Everything in a robot's head hangs on this part. The datum is the middle of the tilt axis: x sideways, y back, z up.

- Below: the tilt fork's flat top at z 26, with four M3 screws from beneath on a 15 mm square.
- Front, at y −88: a display with four M3 threads on 150 × 44 mm about z 70, and the face shell's four bosses at x ±102, z 48 and 92. Their screws come from behind.
- The display's socket and its plug stick out backward at x 0, z 68. Its lead rises at y −27 through a bush for a 22 mm hole.
- Back, at y 45: the rear shell at x ±32, z 48 and 104, and a circuit board at x ±31, z 76, all with M3 screws or studs from behind.
- The head weighs about 1.4 kg and tilts ±15°.
- One per robot, 600 a year.

Three flat faces are asked for, one below, one in front and one behind. A single U of bent sheet gives them all and keeps them in line. I use 3 mm aluminium 5052-H32: it bends without cracking, is light on the tilt servo, and is thick enough for M3 threads. It is laser cut, bent, tapped and anodised.

Floor and walls are 80 mm wide. The front wall widens to 216 × 58 mm to reach the face's bosses. It has clearance holes there, because the threads are in the display and the bosses. A window of 120 × 30 mm in it frees the display's socket and plug. The back wall and the floor are tapped, since their screws come from outside. The lead's 22 mm hole sits in the floor, between the fork's screws and the front wall.

CAD program (FreeCAD, mm):

```python
"""Head frame. A U on the tilt fork: the display and the face on its front wall, the audio board and the skull (the rear shell) on its back wall.

Heights are from the ground here: the tilt axis, the brief's datum, is at z = TILT_Z."""

import FreeCAD as App
import Part
from FreeCAD import Vector

LEFT, RIGHT = 1, -1  # the robot's own left is +x
SIDES = (LEFT, RIGHT)
TILT_Z = 996
CLEAR = {2.5: 2.9, 3: 3.4, 4: 4.5, 5: 5.5, 6: 6.6}  # clearance holes, ISO 273 medium
BEND_R = {2: 2, 3: 4, 4: 4}  # inside radius for each sheet thickness
CABLE_WAY_D = 22
FORK_T = 3
FORK_L = 23
BAR_PITCH = 15
HEAD_FRAME_T, HEAD_FRAME_W, HEAD_FRAME_Y, HEAD_FRAME_Z = 3, 80, (-88, 45), TILT_Z + FORK_L + FORK_T
FACE_SCREWS = ((102, 1044), (-102, 1044), (102, 1088), (-102, 1088))
SKULL_SCREWS = ((32, 1044), (-32, 1044), (32, 1100), (-32, 1100))
DISPLAY_PITCH = (150, 44)
DISPLAY_SCREW_Z = 1066
AUDIO_Z = 1072
AUDIO_PITCH = 62
DISPLAY_LEAD_Y = -27


def grid(across, along, x=0, y=0):
    """The four corners of a hole pattern."""
    return [(x + i * across / 2, y + j * along / 2) for i in SIDES for j in SIDES]


def bores(plane, depth, *patterns):
    """Holes that go down from a plane; each pattern is a diameter and its places. Threads are drawn at their major diameter."""
    down = plane.Rotation.multVec(Vector(0, 0, -1))
    return [Part.makeCylinder(d / 2, depth, plane.multVec(Vector(x, y, 0)), down) for d, spots in patterns for x, y in spots]


def rounded_plate(plane, width, height, depth, radius, y):
    """A plate with round corners that goes down from a plane, centred at (0, y) on it."""
    plate = Part.makeBox(width, height, depth, Vector(-width / 2, y - height / 2, -depth))
    corners = [e for e in plate.Edges if abs(e.Length - depth) < 1e-6]
    return plate.makeFillet(radius, corners).transformed(plane.toMatrix())


def folded(t, width, front, back, floor, front_top, back_top):
    """Sheet folded to a U, from its outside faces and the tops of its walls."""
    points = [
        (front, front_top),
        (front, floor),
        (back, floor),
        (back, back_top),
        (back - t, back_top),
        (back - t, floor + t),
        (front + t, floor + t),
        (front + t, front_top),
    ]
    section = Part.makePolygon([Vector(-width / 2, y, z) for y, z in points + points[:1]])
    sheet = Part.Face(section).extrude(Vector(width, 0, 0))
    for inset, radius in ((t, BEND_R[t]), (0, BEND_R[t] + t)):
        corners = [Vector(0, y, floor + inset) for y in (front + inset, back - inset)]
        bends = [e for e in sheet.Edges if any(e.CenterOfMass.distanceToPoint(c) < 1e-3 for c in corners)]
        sheet = sheet.makeFillet(radius, bends)
    return sheet


def audio_screws():
    return [(side * AUDIO_PITCH / 2, AUDIO_Z) for side in SIDES]


t = HEAD_FRAME_T
front, back = HEAD_FRAME_Y
upright = App.Rotation(Vector(1, 0, 0), 90)
wall = App.Placement(Vector(0, front, 0), upright)
back_wall = App.Placement(Vector(0, back - t, 0), upright)
floor = App.Placement(Vector(0, 0, HEAD_FRAME_Z + t), App.Rotation())

frame = folded(t, HEAD_FRAME_W, front, back, HEAD_FRAME_Z, DISPLAY_SCREW_Z, SKULL_SCREWS[-1][1] + 8)
frame = frame.fuse(rounded_plate(wall, 2 * FACE_SCREWS[0][0] + 12, DISPLAY_PITCH[1] + 14, t, 6, DISPLAY_SCREW_Z)).removeSplitter()
frame = frame.cut(rounded_plate(wall, 120, 30, t, 6, DISPLAY_SCREW_Z + 2))  # for the display's plug
frame = frame.cut(bores(floor, t, (3, grid(BAR_PITCH, BAR_PITCH)), (CABLE_WAY_D, [(0, DISPLAY_LEAD_Y)])))
frame = frame.cut(bores(wall, t, (CLEAR[3], [*FACE_SCREWS, *grid(*DISPLAY_PITCH, 0, DISPLAY_SCREW_Z)])))
frame = frame.cut(bores(back_wall, t, (3, [*SKULL_SCREWS, *audio_screws()])))

result = frame.removeSplitter()
Part.show(result)
```
